This part closes the front of a robot's base, behind which 220 V motor cables run. The base is an aluminium casting with an earth lead of its own.

Measured from the centre line and up from the table, in mm:
- The base's flat front face is 171 wide just above its foot (z = 18), 178 wide from z = 173, and ends at z = 218.
- The opening in it runs from z = 12, where it is 155 wide, to z = 196, where it is 162 wide, with corners of radius 10.
- Four M3 threads, 9 deep, lie at y = ±76, z = 11 and z = 208.

The part must not touch the table, must be bonded to earth without a wire of its own, and must leave nothing on the front to catch sleeves. It comes off for service with a hand key. It carries no load beyond a knock. Needed: 400 a year, for indoor use.

A flat cover with no load is a laser-cut blank, here 3 mm aluminium 5052, painted.

The outline follows the leaning sides of the base: 164 mm wide at the bottom and 171 at the top, from z = 2 to z = 216, with 6 mm corners. That leaves the edge 3 to 4 mm inside the base's own sides, so casting scatter does not show as an overhang. The lower edge stays 2 mm off the table. Beside the opening the panel still overlaps by more than 4 mm.

The four M3 screws are countersunk, so nothing stands proud. The countersinks are 6.8 mm across and 1.7 deep, which leaves 1.3 mm of plain hole beneath. They stay free of paint: each screw head then touches bare metal and earths the panel through its thread in the base.

The part in CadQuery (millimetres):

```python
"""Front panel, drawn lying on its back: x runs across from the centre line (the brief's y), y up from the table (the brief's z), and z out of the base's front face."""

import cadquery as cq

CLEAR = {3: 3.4, 4: 4.5, 5: 5.5, 10: 11}
COUNTERSINK = {3: 6.8, 5: 11.3}
PANEL_Z, PANEL_W, PANEL_R = (2, 216), (164, 171), 6  # bottom and top
FRONT_PANEL_T = 3
PANEL_SCREWS = [(y, z) for y in (-76, 76) for z in (11, 208)]

half = [(w / 2, z) for w, z in zip(PANEL_W, PANEL_Z)]

panel = (
    cq.Workplane("XY")
    .polyline(half + [(-y, z) for y, z in half[::-1]])
    .close()
    .extrude(FRONT_PANEL_T)
    .edges("|Z")
    .fillet(PANEL_R)
    .faces(">Z")
    .workplane(origin=(0, 0, FRONT_PANEL_T))
    .pushPoints(PANEL_SCREWS)
    .cskHole(CLEAR[3], COUNTERSINK[3], 90)
)

result = panel
```
